A vacuum gripper on a robot arm carries its pumps with it. Each half of the gripper has one of these parts, which holds a pump and a valve; one half also has a control box.

From the middle of the space, x along the gripper:
- Two aluminium beams run along x, 60 wide, at y = ±130. The part goes on their undersides.
- Cross bars bound the space at x = ±235.
- Pump, 2 kg: M6 feet at x = -199 and -25, y = ±35.
- Valve, 0.4 kg: M6 feet at x = 16 and 80, y = ±40.
- Control box, 1.5 kg: M6 feet at x = 125 and 195, y = ±82.
- Jolts of 5 g.
- Every kilogram counts at the arm's end.
- 200 a year, all alike.

About 4 kg under 5 g is 0.2 kN across the 200 between the beams. As a load in the middle that makes 10 N m, and a 5 mm plate sees under 7 MPa. So aluminium is enough, and 6061-T6 welds to beams of the same metal.

The plate is 440 x 280. That laps each beam by 40 and leaves 15 to the cross bars. It is laser-cut and needs no bend.

Five millimetres is too thin for a good M6 thread in aluminium, so all twelve holes are 9 mm, for rivet nuts. Both halves get the holes for the control box, though only one uses them: four spare holes are less trouble than a second part.

CAD program (build123d, mm):

```python
"""Pump tray."""

import math
from collections import namedtuple
from build123d import *

Unit = namedtuple("Unit", "length width height screw")
PUMP = Unit(150, 100, 62, 6)
VALVE = Unit(40, 110, 55, 6)
GRIP_BEAM_Y = 130
PUMP_TRAY_T, TRAY_PUMP, TRAY_VALVE, TRAY_BOARD = 5, -112, 48, 160
BOARD_BOX = Unit(140, 100, 70, 6)
RIVET_HOLE = 9
UPRIGHT = (Align.CENTER, Align.CENTER, Align.MIN)
CUT = Mode.SUBTRACT


def corners(length, width, x=0, y=0):
    return [(x + a * length / 2, y + b * width / 2) for a in (-1, 1) for b in (-1, 1)]


def boss(d, z0, z1, at=((0, 0),), plane=Plane.XY, mode=Mode.ADD):
    with Locations(*[plane.location * Pos(x, y, min(z0, z1)) for x, y in at]):
        Cylinder(d / 2, abs(z1 - z0), align=UPRIGHT, mode=mode)


def bore(d, z0, z1, at=((0, 0),), plane=Plane.XY):
    boss(d, z0, z1, at, plane, CUT)


def outline(points, plane=Plane.XY):
    """A closed sketch through (x, y) or (x, y, corner radius)."""
    edges, ends = [], []
    for before, here, after in zip(points[-1:] + points[:-1], points, points[1:] + points[:1]):
        p, r = Vector(*here[:2]), here[2] if len(here) > 2 else 0
        a, b = (Vector(*before[:2]) - p).normalized(), (Vector(*after[:2]) - p).normalized()
        half = math.radians(a.get_angle(b)) / 2
        back = r / math.tan(half) if r else 0
        ends.append((p + a * back, p + b * back))
        if r:
            edges.append(Edge.make_three_point_arc(ends[-1][0], p + (a + b).normalized() * (r / math.sin(half) - r), ends[-1][1]))
    edges += [Edge.make_line(p[1], q[0]) for p, q in zip(ends, ends[1:] + ends[:1]) if (p[1] - q[0]).length > 1e-6]
    face = Face(Wire.combine(edges)[0])
    return plane * (face if face.normal_at().Z > 0 else -face)


def oblong(x0, x1, y0, y1, r=0, plane=Plane.XY):
    return outline([(x0, y0, r), (x1, y0, r), (x1, y1, r), (x0, y1, r)], plane)


def foot_holes(unit, x=0, y=0):
    return corners(unit.length + 24, unit.width - 30, x, y)


TRAY_FEET = foot_holes(PUMP, TRAY_PUMP) + foot_holes(VALVE, TRAY_VALVE)
BOX_FEET = [(TRAY_BOARD + y, x) for x, y in foot_holes(BOARD_BOX)]

with BuildPart() as tray:
    extrude(oblong(-220, 220, -GRIP_BEAM_Y - 10, GRIP_BEAM_Y + 10, 10), PUMP_TRAY_T)
    bore(RIVET_HOLE, 0, PUMP_TRAY_T, TRAY_FEET + BOX_FEET)

result = tray.part
```
